- A carriage grips a column between two side plates, each screwed to two guide blocks. This part fills what is left between block and plate, so that the carriage closes without squeezing the guides.
- The gap varies from about 0.3 to 0.6 mm between machines.
- Each block's face is 50.5 mm along its rail and 44 mm across. It has four M5 threads, 6 mm deep, 36 mm apart along the rail and 32 mm across.
- The side plate is 9.53 mm thick, and the screws are M5 × 14.
- With a load on one end of the machine's blade, up to 600 N acts across the joint.
- Wet mortar and water reach it.
- Four in each machine, 1,200 a year.

Machining both side plates to fit each column would cost far more than choosing a thickness at assembly. So this is a flat shim, cut from sheet in thicknesses from 0.3 to 0.61 mm; 0.46 mm is the middle one.

It measures 50 × 44 mm and covers nearly the whole face of the block. The screws' clamping then spreads evenly, and friction carries the 600 N without the plate rocking. The four holes are 6.6 mm for M5 screws, so the shim slips into place without lining up exactly.

Thickness also affects the thread. With 0.46 mm, the screw reaches 4 mm into the block's 6 mm. Across the whole range this stays between 3.8 and 4.2 mm, so one screw length serves. Stainless 304 needs no coating, which would add to the thickness, and it won't swell with rust. It is laser cut.

The model, in build123d:

```python
"""Block shim."""

from build123d import *

NARROW_HOLES = (36, 32)
SHIM_T = 0.46  # under each block; picked from 0.3 to 0.61 so that the carriage closes without side load
CLEAR = {3: 3.4, 4: 4.5, 5: 5.5, 6: 6.6, 8: 9, 10: 11, 12: 13, 16: 17}
SIDES = (-1, 1)


def grid(along, across):
    return [(a * along / 2, b * across / 2) for a in SIDES for b in SIDES]


def holes(points, d):
    with Locations(*points):
        Circle(d / 2, mode=Mode.SUBTRACT)


with BuildPart() as shim:
    with BuildSketch():
        RectangleRounded(50, 44, 2)
        holes(grid(*NARROW_HOLES), CLEAR[6])
    extrude(amount=SHIM_T)

result = shim.part
```
